This piece joins the column of a small press-mounted robot to its foot. It lets the column turn 90° by hand and then be clamped. Heights are from the foot's top face, on the swivel axis.

- Foot: a bearing rim outside 78 mm diameter at height 0; a bore of 50 mm, 15 mm deep.
- Column: flat underside at +16 mm with a 44 mm bore, 5 mm deep, and four M8 threads on a 33 mm radius, at 45° to the axes.
- Draw bolt: 20 mm shank; its 30 mm head bears at +20 mm.
- Stop pin: 12 mm, on the x axis at 34 mm radius, reaching down to −8.2 mm.
- Index pin: 6 mm, entering along y at −8.5 mm. It must always drop in, yet limit a slip to 1°.
- Clamp force 8 kN; tipping moment 50 N m.
- Need: 400 a year.

All the main faces are round and share one axis, so the ring is turned from both sides in C45, then drilled and reamed. It is zinc plated.

The flange is 90 mm across and 16 mm thick. It must rest on the foot's rim only, because a wide seat resists tipping: 8 kN at 44 mm radius gives 350 N m against 50 N m. The lower spigot is therefore 14.7 mm long and stays 0.3 mm off the bore's floor. At 49.94 mm it turns freely in the 50 mm bore. A second spigot, 4 mm high, centres the column and carries the draw bolt's head.

The four M8 screws go in from below. Counterbores 9 mm deep sink their 8 mm heads under the sliding face and leave 7 mm of steel to clamp. The stop pin's hole is reamed for a press fit.

The index hole is 6.5 mm for a 6 mm pin. The 0.25 mm of play to each side, at 25 mm radius, is 0.6°.

The part in CadQuery (millimetres):

```python
"""Swivel ring."""

from math import cos, radians, sin
import cadquery as cq

CLEAR = {3: 3.4, 4: 4.5, 5: 5.5, 6: 6.6, 8: 9, 10: 11}  # ISO 273 medium
FOOT_H = 80
SPIGOT_D = 50
SPIGOT_H = 15
STOP_PIN_R = 34
STOP_PIN_D = 12
INDEX_Z = 71.5
INDEX_HOLE = 6.5  # the stop pin sets home, and the plunger's pin drops in freely
RING_D, RING_T, RING_PILOT, RING_SCREW_R = 90, 16, 44, 33
DRAW_D = 20


def polar(r, angle):
    return r * cos(radians(angle)), r * sin(radians(angle))


def turned(*profile):
    """A round piece from its half section (radius, z)."""
    return cq.Workplane("XZ").polyline(profile).close().revolve(360, (0, 0, 0), (0, 1, 0))


RING_SCREWS = [polar(RING_SCREW_R, 45 + 90 * k) for k in range(4)]

r, spigot, pilot, bore, under = RING_D / 2, SPIGOT_D / 2 - 0.03, RING_PILOT / 2 - 0.03, DRAW_D / 2, 0.3 - SPIGOT_H
ring = (
    turned((bore + 0.5, under), (spigot - 0.6, under), (spigot, under + 0.6), (spigot, 0), (r - 1, 0), (r, 1), (r, RING_T - 1), (r - 1, RING_T),
           (pilot, RING_T), (pilot, RING_T + 3.4), (pilot - 0.6, RING_T + 4), (bore + 0.5, RING_T + 4), (bore, RING_T + 3.5), (bore, under + 0.5))
    .cut(cq.Workplane("XY").pushPoints(RING_SCREWS).circle(CLEAR[8] / 2).extrude(RING_T))
    .cut(cq.Workplane("XY").pushPoints(RING_SCREWS).circle(14 / 2).extrude(9))
    .cut(cq.Workplane("XY").center(STOP_PIN_R, 0).circle((STOP_PIN_D - 0.03) / 2).extrude(RING_T))
    .cut(cq.Workplane("XZ").center(0, INDEX_Z - FOOT_H).circle(INDEX_HOLE / 2).extrude(-SPIGOT_D))
)

result = ring
```
